This part closes one side of a drone's ball-shaped camera housing, 56 mm in radius, and carries the tilt axis's undriven end. Outward from the ball's centre, it meets the shells at 33 mm (toward the lens at 28, over 14 above and below, widening to 20.5 at 33), with four 2.2 mm screws on a 35 mm radius at 45° and, at the rear two, a 4.8 mm hole above and a 4.8 x 5.6 slot below, 1.5 deep; a 12 x 21 x 5 mm bearing lies at 38 to 43, a fixed 30 mm flange at 43.5 and a yoke at 49. A 3 mm yoke pin, 22.7 mm off the axis and 14° above straight back, ends at 44.4 and stops tilt just beyond 45° up and 135° down. Leads enter through the bearing, opposite a motor; landings put under 21 N on it; 300 yearly.

A thin dome with a bearing seat, a curved groove and deep screw wells suits powder printing in PA12 at 300 a year. Paint finishes it.

Printed bores are too coarse to line a bearing up with the motor opposite. I make the seat 21.3 mm wide and 0.5 mm too deep, and bed the outer ring in epoxy that is still wet when the yoke is screwed on. The ring then sets where the axis really is. A 19 mm hole behind it lets the leads through.

The dome is cut flat at 46 mm, 3 mm clear of the yoke. A 32 mm recess clears the fixed flange by 1 mm all round.

The pin runs in a groove 4 mm wide and 2.2 deep, with 0.6 mm under its tip. The groove's ends stop it about 4° beyond each end of the range.

Screw heads sink to 3 mm above the joint. Spigots of 4.6 mm, 1.2 long, locate the rear. A 0.6 mm land blunts the rim, which would otherwise print as a knife edge.

CAD program (build123d, mm):

```python
"""Idler cheek. The origin is the ball's centre; the part lies toward -x, the lens looks to -y, and z is up."""

import math
from build123d import *

PITCH_RANGE = (-135, 45)
GIM_BOSS_D = 30
BALL_R = 56
BALL_WALL = 2
BAND_X = 33
FLAT_X = 46
CHEEK_TAB = (28, 14, 20.5)
CHEEK_SCREW_R = 35
CHEEK_BOSS_D, CHEEK_SPIGOT, CHEEK_HOLE = 7.6, (4.6, 1.2), 2.7  # two spigots locate each cheek on the rear shell
CHEEK_LAND = 0.6  # it blunts the edge where the cheek's skin meets the seam
IDLER_BEARING, IDLER_X, IDLER_FLOAT, IDLER_BED = (12, 21, 5), 38, 0.5, 0.15  # 6801; its outer ring finds its place in a bed of epoxy once the yoke is screwed on
STOP_AT = (22, 5.5)
STOP_D = 3
STOP_MARGIN = 5
STOP_R, STOP_ANGLE = math.hypot(*STOP_AT), math.degrees(math.atan2(STOP_AT[1], STOP_AT[0]))
LOW, HIGH = (Align.CENTER, Align.CENTER, Align.MIN), (Align.CENTER, Align.CENTER, Align.MAX)


def polar(radius, count, start=0):
    return [(radius * math.cos(a), radius * math.sin(a)) for a in (math.radians(start + 360 * k / count) for k in range(count))]


def facing(point, way):
    """A place whose z points that way."""
    return Location(Plane(point, z_dir=way))


CHEEK_SCREWS = polar(CHEEK_SCREW_R, 4, 45)


def ball(radius):
    """A sphere whose poles lie on the pitch axis."""
    return Solid.make_sphere(radius, Plane((0, 0, 0), x_dir=(0, 0, -1), z_dir=(1, 0, 0)))


def cheek_side(gap):
    """What belongs to a cheek on the +x side, as drawn before mirroring: all beyond the band, and a tab toward the lens."""
    x, narrow, wide = CHEEK_TAB
    with BuildPart() as side:
        with Locations((BAND_X - gap, 0, 0)):
            Box(BALL_R, 3 * BALL_R, 3 * BALL_R, align=(Align.MIN, Align.CENTER, Align.CENTER))
        with BuildSketch(Plane.XZ):
            Polygon((x - gap, -narrow - gap), (BAND_X, -wide - 2 * gap), (BAND_X, wide + 2 * gap), (x - gap, narrow + gap), align=None)
        extrude(amount=2 * BALL_R)
    return side.part


REAR_CHEEK_SCREWS = [(y, z) for y, z in CHEEK_SCREWS if y > 0]
CHEEK_SEAT_X = BAND_X + 3  # under the screws' heads


def cheek():
    with BuildPart() as cap:
        add(ball(BALL_R))
        add(split(ball(BALL_R - BALL_WALL), Plane.YZ.offset(FLAT_X - BALL_WALL), Keep.BOTTOM, mode=Mode.PRIVATE), mode=Mode.SUBTRACT)
        split(bisect_by=Plane.YZ.offset(FLAT_X), keep=Keep.BOTTOM)
        add(cheek_side(0), mode=Mode.INTERSECT)
        with BuildSketch(Plane.YZ):  # the land runs round the rim, up to the tab
            Circle(math.sqrt(BALL_R ** 2 - (BAND_X + CHEEK_LAND) ** 2))
            Rectangle(BALL_R, 2 * CHEEK_TAB[2] - 2 * CHEEK_LAND, align=(Align.MAX, Align.CENTER))
        extrude(amount=BALL_R, mode=Mode.INTERSECT)
        with BuildSketch(Plane.YZ.offset(BAND_X)) as bosses:
            with PolarLocations(CHEEK_SCREW_R + 5, 4, 45):
                SlotCenterToCenter(10, CHEEK_BOSS_D)
        add(extrude(bosses.sketch, FLAT_X - BAND_X - 1, mode=Mode.PRIVATE) & ball(BALL_R - 1))
        with Locations(*[facing((BAND_X, y, z), (1, 0, 0)) for y, z in REAR_CHEEK_SCREWS]):
            Cylinder(CHEEK_SPIGOT[0] / 2, CHEEK_SPIGOT[1], align=HIGH)
        with Locations(*[facing((FLAT_X, y, z), (1, 0, 0)) for y, z in CHEEK_SCREWS]):
            CounterBoreHole(CHEEK_HOLE / 2, 2.4, FLAT_X - CHEEK_SEAT_X, FLAT_X - BAND_X + CHEEK_SPIGOT[1])
    return cap.part


flat = Plane.YZ.offset(-FLAT_X)
with BuildPart() as cap:
    add(mirror(cheek(), Plane.YZ, mode=Mode.PRIVATE))
    with Locations(flat):
        Cylinder(STOP_R + 3.5, 4, align=LOW)
        Cylinder(GIM_BOSS_D / 2 + 3, FLAT_X - IDLER_X - IDLER_BEARING[2] + 2, align=LOW)
        Cylinder(IDLER_BEARING[1] / 2 + 2.5, FLAT_X - IDLER_X + IDLER_FLOAT + 1.5, align=LOW)
        Cylinder(GIM_BOSS_D / 2 + 1, FLAT_X - IDLER_X - IDLER_BEARING[2], align=LOW, mode=Mode.SUBTRACT)
        Cylinder(IDLER_BEARING[1] / 2 + IDLER_BED, FLAT_X - IDLER_X + IDLER_FLOAT, align=LOW, mode=Mode.SUBTRACT)
        Cylinder(IDLER_BEARING[1] / 2 - 1, FLAT_X, align=LOW, mode=Mode.SUBTRACT)
    with BuildSketch(flat):  # the pitch stop's pin runs in this groove
        with BuildLine(mode=Mode.PRIVATE) as way:
            CenterArc((0, 0), STOP_R, STOP_ANGLE + PITCH_RANGE[0] - STOP_MARGIN / 2, PITCH_RANGE[1] - PITCH_RANGE[0] + STOP_MARGIN)
        SlotArc(way.edge(), STOP_D + 1)
    extrude(amount=2.2, dir=(1, 0, 0), mode=Mode.SUBTRACT)

result = cap.part
```
